- What it does: joins an upright of a router's bridge to the plate at its foot or the beam at its head, from inside the upright.
- Datum: the corner where the upright's inner wall face meets the plate.
- Plate: one M8 hole, 31 from the wall.
- Upright: 5 mm wall with two M8 holes, 27 from the plate and 10 to each side of the plate's hole. The one screw goes in the hole nearer the upright's open side, which is to the left or to the right, depending on the corner.
- The upright is lowered over shoes that are already in place, and its folded walls scatter by up to a millimetre.
- Room: 40 to each side of the plate's hole. The rubber rim of a cable hole starts 52 from the wall.
- Load: up to 1.4 kN of pull along the upright, from 400 N at the cutter.
- 480 a year, eight in each machine.

Eight corners of two hands would call for two parts. I drill the leg that meets the upright twice, 10 to each side of the middle, so one symmetrical angle fits all of them and one hole stays empty.

It is 5 mm steel, laser-cut and folded, 44 wide with two 45 mm legs. That stops 7 short of the cable hole's rim. The worst pull bends the base leg where the fold begins, 21 from the screw: 1,400 x 21 / (44 x 5² / 6) = 160 MPa, under the 235 of this steel.

The base hole is a slot of 11 x 9 that runs toward the wall. The shoe is pushed back on it while the upright comes down, then drawn against the wall and tightened. No gap is left for the screws to bend shut.

The clamped faces stay free of paint, which would settle under the screws.

CAD program (CadQuery, mm):

```python
"""Shoe. An angle inside each corner of an upright. It is pushed back on its slot while the upright goes over it, drawn to the wall, and then tightened."""

import cadquery as cq

CLEAR = {3: 3.4, 4: 4.5, 5: 5.5, 6: 6.6, 8: 9, 12: 13.5}
FRAME_T = 5
POST_D = 148
POST_SCREW_X = 395
POST_HOLE_X = 375
POST_SCREW_Z = 27
SHOE_X, SHOE_Y = (POST_SCREW_X + POST_HOLE_X) / 2, POST_D / 2 - FRAME_T
SHOE_W = 44
SHOE_LEG = 45
SHOE_BOLT = 38
SHOE_SLOT = 11


def bend_radius(t):
    return t if t < 6 else 8


def knee(t):
    """From a bend's outer corner to where the flat ends."""
    return bend_radius(t) + t


t, k = FRAME_T, knee(FRAME_T)

shoe = (
    cq.Workplane("YZ")
    .moveTo(SHOE_LEG, 0)
    .lineTo(k, 0)
    .tangentArcPoint((0, k), relative=False)
    .lineTo(0, SHOE_LEG)
    .lineTo(t, SHOE_LEG)
    .lineTo(t, k)
    .tangentArcPoint((k, t), relative=False)
    .lineTo(SHOE_LEG, t)
    .close()
    .extrude(SHOE_W / 2, both=True)
    .edges("(|Z and >Y) or (|Y and >Z)")
    .fillet(6)
)

screw_holes = (
    cq.Workplane("XZ")
    .pushPoints([(x - SHOE_X, POST_SCREW_Z) for x in (POST_SCREW_X, POST_HOLE_X)])
    .circle(CLEAR[8] / 2)
    .extrude(-t)
)
slot = (
    cq.Workplane("XY")
    .center(0, SHOE_Y - SHOE_BOLT)
    .slot2D(SHOE_SLOT, CLEAR[8], 90)
    .extrude(t)
)

result = shoe.cut(screw_holes).cut(slot)
```
